A small job: a holder for an M12 sensor, which some customers add later. It hangs under a horizontal plate. The sensor reads print marks on a web that runs on edge under the plate, with its top 62 mm below the plate's underside. The sensor lies level, at right angles to the plate's edge, with its axis 72 mm below the plate's underside, so that it meets the web 10 mm below its top.

Measured inward from that edge, the plate is solid for 25 mm and then has a large opening, which must stay free. Two M4 screws come down through the plate, 13 mm from the edge and 10 mm to either side of the sensor's axis. They reach about 3 mm below the underside or a little more.

The sensor weighs next to nothing, but somebody will lean on it: allow 50 N at the sensor. Dry hall, one per machine, 30 a year.

An angle folded from one strip does this job. The sheet is 5052-H32, which bends without cracking, 3 mm thick. The 50 N at the sensor, 72 mm down, bends the fold with 50 x 72 = 3600 N mm. On a width of 34 mm that gives about 71 MPa, well below the sheet's yield point of about 190 MPa.

The top leg is 22 mm long, so it ends before the plate's opening. It is tapped M4 for the two screws, and 3 mm gives about four turns of thread. No loose nuts are needed under the plate.

The other leg hangs 88 mm down. Its 12.5 mm hole lets the sensor's thread through, and the sensor's own nuts clamp it. There are 16 mm of sheet below the hole's centre for those nuts, and the lower corners are rounded to 14 mm.

The web sets this leg's length. On a leg of 48 mm the hole lies only 32 mm below the plate, so the sensor looks 30 mm over the top of the web and reads nothing. The 88 mm (LUG_H) bring the hole to 72 mm, which is 10 mm below the web's top, and keep the 16 mm below it.

CAD program (FreeCAD, mm):

```python
"""Sensor lug. It hangs under the take-up's top plate, for an M12 print mark sensor where the web is printed."""

import FreeCAD as App
import Part
from FreeCAD import Vector
import math

X = Vector(1, 0, 0)
Z = Vector(0, 0, 1)
LUG_W, LUG_H, LUG_SHEET, LUG_SCREWS = 34, 88, 3, [(13, y) for y in (-10, 10)]


def sink(shape, points, way, d, depth):
    return shape.cut([Part.makeCylinder(d / 2, depth, p, way) for p in points])


t = LUG_SHEET


def at(x, z):
    """A point of the profile, on the lug's low y side."""
    return Vector(x, -LUG_W / 2, z)


# Folded sheet, with an inner radius of one thickness
bend = 2 * t
c = math.sqrt(0.5)
outer = Part.Arc(at(0, -bend), at(bend - bend * c, -bend + bend * c), at(bend, 0))
inner = Part.Arc(at(bend, -t), at(bend - t * c, -bend + t * c), at(t, -bend))
profile = Part.Wire([
    Part.LineSegment(at(0, -LUG_H), at(0, -bend)).toShape(),
    outer.toShape(),
    Part.LineSegment(at(bend, 0), at(22, 0)).toShape(),
    Part.LineSegment(at(22, 0), at(22, -t)).toShape(),
    Part.LineSegment(at(22, -t), at(bend, -t)).toShape(),
    inner.toShape(),
    Part.LineSegment(at(t, -bend), at(t, -LUG_H)).toShape(),
    Part.LineSegment(at(t, -LUG_H), at(0, -LUG_H)).toShape(),
])
lug = Part.Face(profile).extrude(Vector(0, LUG_W, 0))

corners = [e for e in lug.Edges
           if abs(e.CenterOfMass.z + LUG_H) < 0.01 and abs(abs(e.CenterOfMass.y) - LUG_W / 2) < 0.01]
lug = lug.makeFillet(14, corners)

lug = sink(lug, [Vector(0, 0, 16 - LUG_H)], X, 12.5, t)
# Tapped holes
lug = sink(lug, [Vector(x, y, 0) for x, y in LUG_SCREWS], -Z, 4, t)

result = lug
Part.show(result)
```
